- 1,000 a year: one at each end of a robot's forearm tube, joining it to the castings there. One part should serve both ends.
- Datum: z = 0 on the tube's axis, 12 mm above the socket's floor, z toward the tube.
- Either casting: socket Ø79, 12 deep, 12 radial M3 screws at z = -6.2, first at 15°. A Ø2.5 dowel stands 3 mm out of the floor at radius 37.2 on +y.
- A rubber lip presses on a flat face at z = 0, between Ø85 and Ø88.
- Aluminium tube: Ø85 outside, bored Ø80 for 31 mm, end at z = 34. Two Ø4 x 8 pins at z = 49, at 135° and 225°.
- Up to 160 N m of bending.
- A bundle of leads, up to 7 mm thick, passes through: keep Ø60 clear.
- Splashes, chips, knocks.

The lip needs a face out to Ø88, and the tube is only Ø85. So the sleeve carries its own Ø89 collar, 13 mm long, and a slim cone that comes down to the tube at z = 34. Collar and cone are painted white like an arm's outside.

The pins at 135° and 225° mirror each other, so the same part fits when it faces the other way.

Bending is hard on this small diameter. The 30 mm lap, Ø79.9, shears its bond with 160,000 / (π × 39.95² × 30) = 1.1 MPa. The worst M3 screw takes 2 × 160 / (12 × 0.0395) = 675 N, about 134 MPa on its stress area. The spigot keeps a 7.4 mm wall for thread right through.

The part is turned from thick 6061-T6 tube, and the holes are drilled in a jig. The bore is 64 mm in the spigot and 71 mm beyond.

The part in CadQuery (millimetres):

```python
"""Forearm sleeve."""

import cadquery as cq

port = 89  # outside of the side port
socket = 79  # bore that takes the next link's spigot
rim = 64  # inside of a spigot
dowel = (2.5, 6, 37.2)  # diameter, length, radius
joint_screws = (12, 3, 10)  # radial, under the band: count, thread, length
SPIGOT = 12
JOINT_SCREW_Z = 6.2  # two diameters from the ends of both neck and spigot
SET_FIT = 0.12  # play of a large spigot, which is centred as its screws are tightened
PRESS = 0.02  # interference of a dowel; half of it on a ground journal
DOWEL_PLAY = 0.05  # of the hole that slides over a dowel
REAM_STOCK, REAM_ROOM = 0.2, 0.6
EDGE_BREAK = 0.4  # of cut edges that a hand meets
SLEEVE_WALL = 4
TUBE_PLAY = 0.1
TUBE_SKIM = 1
TUBE_PIN = (4, 8)
FORE_PIN_ANGLES = (135, 225)
FORE_D, FORE_WALL = 85, 3  # wall
FORE_COLLAR, FORE_CONE = 13, 34  # ends of the sleeve's collar and of its cone
FORE_LAP = 30

spigot_r = (socket - SET_FIT) / 2
lap_r = (FORE_D - 2 * FORE_WALL + TUBE_SKIM - TUBE_PLAY) / 2
bore_r = FORE_D / 2 - FORE_WALL - SLEEVE_WALL
lap_end = FORE_CONE + FORE_LAP


def spaced(count, start=0.0):
    return [start + 360 * k / count for k in range(count)]


def drill_radial(body, radius, angles, z, diameter, depth):
    """Holes drilled from a cylinder of that radius towards the axis."""
    drill = cq.Workplane("YZ", origin=(radius, 0, z)).circle(diameter / 2).extrude(-depth)
    for a in angles:
        body = body.cut(drill.rotate((0, 0, 0), (0, 0, 1), a))
    return body


def ream_blind(body, place, diameter, depth):
    """A reamed hole, with its pilot drilled a little deeper."""
    reamed = cq.Workplane("XY", origin=place).circle(diameter / 2).extrude(depth)
    pilot = cq.Workplane("XY", origin=place).circle((diameter - REAM_STOCK) / 2).extrude(depth + REAM_ROOM)
    return body.cut(reamed.union(pilot))


# half section, revolved about z
sleeve = (
    cq.Workplane("XZ")
    .polyline([
        # spigot
        (rim / 2, -SPIGOT + 0.5),
        (rim / 2 + 0.5, -SPIGOT),
        (spigot_r - 0.5, -SPIGOT),
        (spigot_r, -SPIGOT + 0.5),
        (spigot_r, 0),
        # collar and cone
        (port / 2 - EDGE_BREAK, 0),
        (port / 2, EDGE_BREAK),
        (port / 2, FORE_COLLAR),
        (FORE_D / 2, FORE_CONE),
        # the end that is bonded and pinned into a tube
        (lap_r, FORE_CONE),
        (lap_r, lap_end - 1),
        (lap_r - 1, lap_end),
        (bore_r + 0.5, lap_end),
        (bore_r, lap_end - 0.5),
        (bore_r, 4),
        (rim / 2, 0),
    ])
    .close()
    .revolve(360, (0, 0, 0), (0, 1, 0))
)

# joint screws, through the wall of the spigot
sleeve = drill_radial(
    sleeve,
    socket / 2,
    spaced(joint_screws[0], 180 / joint_screws[0]),
    -JOINT_SCREW_Z,
    joint_screws[1],
    (socket - rim) / 2 + 1.5,
)

# dowel, in the end of the spigot
sleeve = ream_blind(sleeve, (0, dowel[2], -SPIGOT), dowel[0] + DOWEL_PLAY, dowel[1] / 2 + 0.5)

# tube pins
sleeve = drill_radial(
    sleeve,
    lap_r + 0.1,
    FORE_PIN_ANGLES,
    FORE_CONE + FORE_LAP / 2,
    TUBE_PIN[0] - PRESS,
    TUBE_PIN[1] + 1,
)

result = sleeve
```
